A quadcopter's camera hangs between two upright side plates, and we want one design for both, 1,000 a year. Heights count from the floor of the bay, X forward from the frame centre.

The floor and the top plate are each 2.5 mm thick, and the top plate's underside is at 28 mm. Both can be slotted. The camera's M2 side screw is at X 57, height 12.9, and the pilot sets the tilt by hand against its friction. Keep within X 30 and 68, where there are posts.

The side plates should need no screws of their own. They must stand up in the floor while the top plate is off, and be held without rattle once it is screwed down to its posts. Expect vibration and knocks.

Without screws, the top plate has to do the clamping. The shoulders are 28.05 mm high, 0.05 mm above the posts, so the top plate's screws draw it down on them.

The shape is a vee on one foot. The foot has a 4.3 mm tab that is pushed into the floor and keeps the plate standing: its slot is 4.28 mm long, so the tab is tight at both ends. Two legs rise from it, each with a tab into the top plate, 5.5 mm long at the rear and 4.2 mm in front. The slots for these are 0.04 mm longer than the tabs, so that the top plate lifts off. They hold the plate at two places well apart. The vee is open at the top, which saves mass.

The nearly upright front leg carries the 2.2 mm pivot hole, with about 2 mm of material on either side. The hole is drilled first, then the outline is routed from 2.5 mm carbon-epoxy sheet. All the slots are 2.56 mm wide, so the sheet is picked to within 0.05 mm of its thickness. Phenolic laminate does for trial fits. The plate is flat and plain, so the same piece serves left and right.

The part in build123d (millimetres):

```python
"""Camera plate. A vee on one foot, which is pushed into the bottom plate: both legs tab into the top plate, and the front leg carries the camera's pivot. Drawn lying flat: X is forward and Y is the height above the floor."""

from build123d import *

PLATE_T = 2.5
ARM_T = 5.5
CAMERA_T = 2.5
M2_CLEAR = 2.2
TAB_R = 0.6  # at the roots of a tab; its slot has a lead-in chamfer of this size, which clears it
SHORT_L = 20  # the clear height of the stack
LONG_L = SHORT_L + PLATE_T + ARM_T
CAMERA_H = LONG_L + 0.05  # the top plate's screws draw it down on the shoulders, and so clamp both plates
CAMERA_FOOT = (52.3, 59.3)
FOOT_TAB, REAR_TAB, FRONT_TAB = (53.7, 58), (31.8, 37.3), (57.1, 61.3)
VEE_ROOT = (53.6, 8.8, 1.6)
VEE_MOUTH = (39.2, 55.2)  # open under the top plate
PIVOT = (57, 12.9)


def outline(corners):
    with BuildSketch() as shape:
        with BuildLine():
            FilletPolyline([(x, y) for x, y, _ in corners], radius=[r for _, _, r in corners], close=True)
        make_face()
    return shape.sketch


CAMERA_TOP = LONG_L + PLATE_T
CAMERA_OUTLINE = [
    (CAMERA_FOOT[0], 0, 0), (FOOT_TAB[0], 0, TAB_R), (FOOT_TAB[0], -PLATE_T, 0), (FOOT_TAB[1], -PLATE_T, 0), (FOOT_TAB[1], 0, TAB_R), (CAMERA_FOOT[1], 0, 0),
    (FRONT_TAB[1], CAMERA_H, 0), (FRONT_TAB[1], CAMERA_TOP, 0), (FRONT_TAB[0], CAMERA_TOP, 0), (FRONT_TAB[0], CAMERA_H, TAB_R),
    (VEE_MOUTH[1], CAMERA_H, 0), VEE_ROOT, (VEE_MOUTH[0], CAMERA_H, 0),
    (REAR_TAB[1], CAMERA_H, TAB_R), (REAR_TAB[1], CAMERA_TOP, 0), (REAR_TAB[0], CAMERA_TOP, 0), (REAR_TAB[0], CAMERA_H, 0)]

with BuildPart() as plate:
    extrude(outline(CAMERA_OUTLINE), amount=CAMERA_T, dir=(0, 0, 1))
    with Locations(PIVOT):
        Hole(M2_CLEAR / 2)

result = plate.part
```
